- Top of a soccer robot's body. It ties the frame posts together and carries a 2.3 kg laptop and a camera mast. Keep it light. Five a year, indoors.
- Datum: body centre; x forward, y left, mm.
- Posts, 20 square, ends tapped M5: (±107.5, ±181), (±181, ±107.5), (±64, ±185), (−185, ±82), (127, ±64). Panels hang on their outer faces, 195 from centre at the sides, 214 at the corners.
- Mast pillars, M4: (−170, ±40), (112, ±40).
- Laptop feet, 16 across: x −139 and 81, y −121 and 109. Laptop stop, M3: x −35, 0, 35 at y −181.
- Ball-roller arm hangs below on M4 at (68.5, −9.5), (112.5, −9.5). Through the deck move its arm (x 125 to 175, y −21 to −16) and its wheel (x from 156 forward, y ±13).
- Stop button, 16 neck: (156, 84).
- Grommet for a 28 hole: (120, 140). A 2.5 sensor lead drops at the edge near (−139, −164).

Everything here is a hole or an opening in one plane, so the deck is a flat plate, laser-cut from 3 mm 6061-T6. Its outline is an octagon, 390 mm across the sides and 428 mm across the corners, flush with the outer faces of all but the two front posts, so that the panels lie flat.

Two windows of 180 x 120 mm save 0.34 kg. They end at x −122 and 58, inside the laptop's feet, which therefore stand on metal. A 70 mm strip remains between them, and 40 mm along each side for the posts.

The front is open from x 148 for the wheel, with about 8 mm behind the tyre. A narrower slot runs back to x 118 for the arm, with 3 mm or more on either face. The sensor lead gets an edge notch 10 mm wide and 16 mm deep, so it can be laid in sideways. Screw holes are plain clearance holes: 5.5 mm for the posts, 4.5 and 3.4 mm for the rest.

The laser leaves square edges, which would chafe the sensor lead and scratch hands. The outline with its notch, the windows and the grommet hole are therefore chamfered 0.3 mm on both faces after cutting. The notch is also lined with self-adhesive rubber strip, 3 mm wide and 1.2 mm thick, so that the lead doesn't lie on metal. That leaves 7.6 mm of width for the 2.5 mm lead.

The model, in CadQuery:

```python
"""Deck."""

import math
import cadquery as cq

CLEAR = {3: 3.4, 4: 4.5, 5: 5.5, 6: 6.4, 8: 8.5}  # clearance holes


def polar(radius, angle):
    return radius * math.cos(math.radians(angle)), radius * math.sin(math.radians(angle))


def turned(angle, out, across):
    """A point of the plan, given outward and across in the direction of angle."""
    return polar(out, angle)[0] - polar(across, angle)[1], polar(out, angle)[1] + polar(across, angle)[0]


HALF = 195
CORNER = 214  # middle to the corner faces
CORNERS = (45, 135, 225, 315)
DECK_T = 3
EDGE_BREAK = 0.3  # chamfer on both faces, round outline, windows and grommet hole
PROFILE = 20  # 20 x 20 profile with slot 6 and a core for M5
SIDE_SPAN = 128
REAR_SPAN = 164  # battery and shelf slide out between the rear uprights
CORNER_SPAN = 104
FRONT_X = 137
STOP_HOLE, STOP_AT = 16.2, (156, 84)  # stop button on the deck
DECK_WINDOW, DECK_WINDOWS = (180, 120, 20), [(-32, -95), (-32, 95)]  # under the laptop
DECK_LEAD_NOTCH = (10, 16, 18)  # width, depth and place; lined with 1.2 mm rubber strip once chamfered
DECK_GROMMET = (120, 140)
DECK_GROMMET_HOLE = 28
UPRIGHT_FACES = [(a, CORNER, CORNER_SPAN) for a in CORNERS] + [(90, HALF, SIDE_SPAN), (180, HALF, REAR_SPAN), (270, HALF, SIDE_SPAN), (0, FRONT_X, SIDE_SPAN)]
UPRIGHT_HOLES = [turned(a, out - PROFILE / 2, s * span / 2) for a, out, span in UPRIGHT_FACES for s in (-1, 1)]
DRIBBLER_X = 182
ARM_L = 75
ARM_ANGLE = 40
ARM_Y = -16
BUSH_PROUD = 0.5
PIVOT_X = DRIBBLER_X - polar(ARM_L, ARM_ANGLE)[0]
PIVOT_BLOCK_T = 12
PIVOT_BLOCK_SCREWS = (-56, -12)
DECK_WHEEL_NOTCH, DECK_ARM_NOTCH = (148, 17), (118, -25, -13)
PIVOT_BOLTS = [(PIVOT_X + x, ARM_Y + BUSH_PROUD + PIVOT_BLOCK_T / 2) for x in PIVOT_BLOCK_SCREWS]
LAPTOP_NEAR = -192
LIP_T = 1.5
LIP_PLAY = 0.5
LIP_HOLES = [(-13, y) for y in (-35, 0, 35)]  # M3
PILLARS = [(x, y) for x in (-170, 112) for y in (-40, 40)]
LIP_BOLTS = [(y, LAPTOP_NEAR - LIP_PLAY - LIP_T - x) for x, y in LIP_HOLES]


def octagon():
    corners = cq.Workplane("XY").rect(2 * CORNER, 2 * CORNER).extrude(DECK_T).rotate((0, 0, 0), (0, 0, 1), 45)
    return cq.Workplane("XY").rect(2 * HALF, 2 * HALF).extrude(DECK_T).intersect(corners)


(wheel_x, wheel_y), (arm_x, near, far) = DECK_WHEEL_NOTCH, DECK_ARM_NOTCH
wide, deep, across = DECK_LEAD_NOTCH

front_notch = (
    cq.Workplane("XY")
    .polyline([(HALF, near), (HALF, wheel_y), (wheel_x, wheel_y), (wheel_x, far), (arm_x, far), (arm_x, near)])
    .close()
    .extrude(DECK_T)
)
lead_notch = (
    cq.Workplane("XY")
    .center(CORNER, across)
    .rect(2 * deep, wide)
    .extrude(DECK_T)
    .rotate((0, 0, 0), (0, 0, 1), CORNERS[2])
)
windows = (
    cq.Workplane("XY")
    .pushPoints(DECK_WINDOWS)
    .rect(*DECK_WINDOW[:2])
    .extrude(DECK_T)
    .edges("|Z")
    .fillet(DECK_WINDOW[2])
)

deck = (
    octagon()
    .cut(front_notch)
    .cut(lead_notch)
    .edges("|Z")
    .fillet(3)
    .cut(windows)
    .faces(">Z")
    .workplane(origin=(0, 0, 0))
    .pushPoints([DECK_GROMMET])
    .hole(DECK_GROMMET_HOLE)
    .faces("|Z")
    .edges()
    .chamfer(EDGE_BREAK)
)

# the smaller holes keep their sharp edges
for places, d in ((UPRIGHT_HOLES, CLEAR[5]), (PILLARS + PIVOT_BOLTS, CLEAR[4]), (LIP_BOLTS, CLEAR[3]), ([STOP_AT], STOP_HOLE)):
    deck = deck.faces(">Z").workplane(origin=(0, 0, 0)).pushPoints(places).hole(d)

result = deck
```
